A hydraulic oil tank has a hand hole in its rear wall for cleaning. Design the lid that closes it.

- The hole is 110 mm across. Round it sits a welded pad, 146 mm outside and 6 mm thick.
- The pad has six M5 threads on a 128 mm circle, the first at 30° from horizontal.
- A 2 mm NBR gasket, 112 mm inside and 146 mm outside, lies between pad and lid.
- The screws are M5x10 cap screws.
- Pressure inside stays below 0.1 bar. Hot oil stands against the lid: the tank's level gauge reads from 7 mm below the hole's lower edge to 20 mm below its upper edge.
- It comes off perhaps once a year and must seal again.
- Quantity: 100 a year.

With 0.1 bar on a 112 mm opening the oil pushes with only about 100 N. The lid's real job is to press the gasket evenly between six screws. A flat disc does that, laser-cut from S235 sheet.

I choose 3 mm. Pressure alone bends it to about 5 MPa, so the thickness is there for stiffness between the screws. A thicker lid would take thread from the M5x10 screws: 3 mm of lid and 2 mm of gasket leave 5 mm in the pad, one screw diameter.

The disc is 146 mm across, like the pad, so the gasket is covered to its edge. Six 5.5 mm holes leave 6 mm of metal to the rim. There is no other opening, so nothing else can leak.

At a normal level the lower part of the lid is under oil. Before its screws are loosened, the oil must cool and be drained to below the hole, or it runs out over whoever opens it.

The model, in CadQuery:

```python
"""Tank lid."""

import cadquery as cq

CLEAR = {3: 3.4, 4: 4.5, 5: 5.5, 6: 6.6, 8: 9, 10: 11, 12: 13, 16: 17}
PAD_D = 146
LID_T = 3

thickness = LID_T
screw = CLEAR[5]

result = (
    cq.Workplane("XY")
    .circle(PAD_D / 2)
    .polarArray(64, 30, 360, 6)
    .circle(screw / 2)
    .extrude(thickness)
)
```
